Two half-ring air cushions surround the tool tube of a robot arm. Each needs a stiff floor that closes the soft wall and carries its electronics.

Datum: the tube's axis and end face; lengths run back from that face. Angles are from the middle of the half ring.

- The soft wall is open toward the tube at radius 43 mm. Inside, it is free from 4 mm beyond the end face to 89 mm behind it, and from 5.5 mm off the plane where the halves part. The joint must be airtight, with 0.1 mm for glue.
- The tube is 68 mm across.
- An electronics housing, 54 mm along the axis, 34 mm wide, corners 4 mm, is centred 42 mm back at 0°. It fills 42 to 50 mm from the axis and must plug the floor's only opening. Two magnets, 23 and 61 mm back, hold it with 20 N each to a carrier on the tube, which reaches from 16 to 68 mm back.
- A push near any edge must not rock the cushion.
- 400 a year.

The floor combines a thin curved sheet, a raised socket and feet on the other side. Laser sintering in PA12 makes that in one piece without tooling. Sintered nylon is slightly porous, so paint seals it.

The sheet is 1.5 mm thick with its inside at radius 43 mm. Along both ends and both parting edges it turns outward to radius 48 mm. This 5 mm rim is the gluing surface for the soft wall, with 0.1 mm left for glue.

The opening is 54.2 × 34.2 mm, a close fit for the housing. A wall 1.9 mm thick stands round it up to 49 mm from the axis, so the housing is glued along its sides and not just at a thin edge.

The housing holds the floor only in the middle. Four feet, 8 mm across, at ±74° and at 30 and 62 mm back, reach in to 0.3 mm from the tube. A push near a parting edge lands on them before the floor can tilt far. Near the two ends they don't help, for they lie within the housing's length. There the carrier and the magnets keep the floor level: a push toward the tube right on the rim, up to 21 mm past the carrier, tips it only above (20 × 7 + 20 × 45) / 21 = 50 N.

The part in CadQuery (millimetres):

```python
"""Collar shell. The tube's axis is z, and its end face lies at z = 240, so 42 mm back is z = 198. The middle of the half ring, 0 degrees, points to -y."""

import cadquery as cq

PAD_FOOT = (8, 15)
HULL, SHELL, SHELL_RIM, GLUE = 2, 1.5, 5, 0.1  # a pad's soft wall; the wall of the shell under it, the rim where the two are glued, and the glue
COLLAR_SKIN = (149, 246)
TOOL_LINING = 43
RING_SEAM = 7
TOOL_TUBE = 72
CARRIER = (52, 20, 6)
TRAY = (54, 34, 8)
SEAT = 198


def rod(r):
    return cq.Workplane("XY").circle(r).extrude(COLLAR_SKIN[1])


def half_ring(inner, outer, i):
    """Half a ring, its ends and its seam set back by i from the pad's skin."""
    z0, z1 = COLLAR_SKIN
    ring = cq.Workplane("XY", origin=(0, 0, z0 + i)).circle(outer).circle(inner).extrude(z1 - z0 - 2 * i)
    half = cq.Workplane("XY").box(3 * outer, 2 * outer, z1, centered=(True, False, False))
    return ring.intersect(half.translate((0, -RING_SEAM / 2 - i - 2 * outer, 0)))


def seat_plane(distance):
    """Looks out from the tube's axis to -y, with x along the tube."""
    return cq.Workplane(cq.Plane((0, -distance, SEAT), (0, 0, 1), (0, -1, 0)))


def oblong(z0, z1, r, more):
    return (
        seat_plane(TOOL_TUBE / 2 + z0)
        .rect(TRAY[0] + more, TRAY[1] + more)
        .extrude(z1 - z0)
        .edges("|Y")
        .fillet(r)
    )


under, top = rod(TOOL_LINING + SHELL / 2), CARRIER[2] + TRAY[2]

# The stiff floor of a pad, glued into the hull by its rim
floor = half_ring(TOOL_LINING, TOOL_LINING + SHELL_RIM, HULL + GLUE).cut(
    half_ring(TOOL_LINING + SHELL, TOOL_LINING + 2 * SHELL_RIM, HULL + GLUE + SHELL)
)

# The electronics housing plugs its one opening; feet limit its tilt
floor = floor.union(oblong(-10, top - 1, 6, more=4).cut(under))

pair = (
    seat_plane(TOOL_TUBE / 2 - 1.7)
    .pushPoints([(-20, 0), (12, 0)])
    .circle(PAD_FOOT[0] / 2)
    .extrude(PAD_FOOT[1])
    .intersect(under)
)
for turn in (-74, 74):
    floor = floor.union(pair.rotate((0, 0, 0), (0, 0, 1), turn))

result = floor.cut(oblong(-10, top + 1, 4.1, more=0.2))
```
